- Stops a shaft-mounted gear reducer from turning with its shaft.
- Datum: the shaft's axis. The reducer's side face has an 80 mm spigot, 2.5 mm high, and four M8 threads on a 95 mm circle, at 45 degrees to the arm's line.
- The frame's anchor is 150 mm straight above the axis. It takes a bonded rubber bush with a 24 mm outer sleeve, which has to be a press fit in the arm.
- Peak torque 135 N m, in both directions, with frequent starts.
- Dust and damp; 40 a year.

135 N m over 150 mm puts 900 N on the bush, square to the arm. Across the upper screw holes, beside the spigot's opening, the moment is 105 N m. In 9.5 mm S235 that is only 7 MPa, so strength doesn't set the thickness. The bush does: its sleeve needs some length of bore to stay pressed in, and 9.5 mm gives it that without a welded boss.

The outline is two circles, 63 and 24 mm in radius, joined by tangents. It covers the four screws and wraps the bush with 12 mm of steel.

The laser cuts the outline and an 80.6 mm clearance hole for the spigot. The 9 mm screw holes are drilled and the bush's eye is reamed, since a press fit needs a truer bore than the laser leaves. Paint protects the rest.

CAD program (FreeCAD, mm):

```python
"""Torque arm."""

import FreeCAD as App
import Part
from FreeCAD import Vector
import math

HEAVY = 9.53
REDUCER_PCD = 95
REDUCER_SPIGOT = 80
ARM_L = 150
ARM_HOLE = 9
BUSH_D = 24


def polar(diameter, count, start):
    return [
        Vector(
            diameter / 2 * math.cos(math.radians(start + 360 * k / count)),
            diameter / 2 * math.sin(math.radians(start + 360 * k / count)),
            0,
        )
        for k in range(count)
    ]


ARM_HOLES = polar(REDUCER_PCD, 4, 45)

lean = (63 - 24) / ARM_L
low = Vector(63 * math.sqrt(1 - lean ** 2), 63 * lean, 0)
high = Vector(24 * math.sqrt(1 - lean ** 2), ARM_L + 24 * lean, 0)
low_left = Vector(-low.x, low.y, 0)
high_left = Vector(-high.x, high.y, 0)

outline = Part.Wire([
    Part.LineSegment(low, high).toShape(),
    Part.Arc(high, Vector(0, ARM_L + 24, 0), high_left).toShape(),
    Part.LineSegment(high_left, low_left).toShape(),
    Part.Arc(low_left, Vector(0, -63, 0), low).toShape(),
])
arm = Part.Face(outline).extrude(Vector(0, 0, HEAVY))

holes = [
    Part.makeCylinder(REDUCER_SPIGOT / 2 + 0.3, HEAVY + 2, Vector(0, 0, -1)),
    Part.makeCylinder(BUSH_D / 2, HEAVY + 2, Vector(0, ARM_L, -1)),
]
for p in ARM_HOLES:
    holes.append(Part.makeCylinder(ARM_HOLE / 2, HEAVY + 2, Vector(p.x, p.y, -1)))

result = arm.cut(holes)
Part.show(result)
```
